Design the landing foot of a small indoor quadcopter: 65 g, four legs, hard floors and polished tables. It should soften the touch, not slide or scratch, and stay on when the craft is dragged sideways.

Take the leg's axis as datum, with heights above the floor. The leg ends in a collar 4.7 mm across at z 2.3. A 3.2 mm hole runs up through it to z 4.4, opened to 3.6 mm at its lower rim. Above the hole is a hollow 8 mm across. Near the axis, a motor's end and its leads begin at about z 5.5.

The foot is fitted by hand from below, after the motor is in. A bad landing may put the whole weight on one foot. Yearly need: 800,000.

Grip and softness call for a rubbery material, and the quantity for a fast cycle, so I mould it in TPE.

The pad is 4.2 mm across under the 4.7 mm collar and 2.3 mm tall, with its lower edge rounded at 1.4 mm so that it slides over a carpet's edge instead of catching. Its shoulder bears on the collar and takes the landing load.

A 3.2 mm stem fills the hole. Above the leg's floor it spreads to a barb 4.3 mm across, 0.55 mm a side over the hole. The barb's top tapers to 2.6 mm, so it enters the hole by hand and squeezes through. It ends at z 5.4, just under the motor's leads. The same softness lets the barb strip out of a plain mould without slides.

The model, in CadQuery:

```python
"""Foot. Its stem fills the leg's cup, and its barb spreads over the leg's floor."""

import cadquery as cq

LEG_FLOOR_Z = 4.4
FOOT_D = 4.2
FOOT_Z = 2.3
FOOT_STEM_D, FOOT_BARB = 3.2, 0.55

stem = FOOT_STEM_D / 2
section = (
    cq.Sketch()
    .polygon([
        (0, 0), (FOOT_D / 2 - 0.1, 0), (FOOT_D / 2, FOOT_Z), (stem, FOOT_Z), (stem, LEG_FLOOR_Z),
        (stem + FOOT_BARB, LEG_FLOOR_Z), (stem + FOOT_BARB, LEG_FLOOR_Z + 0.45),
        (stem - 0.3, LEG_FLOOR_Z + 1), (0, LEG_FLOOR_Z + 1), (0, 0),
    ])
    .vertices(cq.selectors.NearestToPointSelector((FOOT_D / 2 - 0.1, 0, 0)))
    .fillet(1.4)
    .reset()
)

foot = cq.Workplane("XZ").placeSketch(section).revolve(360, (0, 0, 0), (0, 1, 0))

result = foot
```
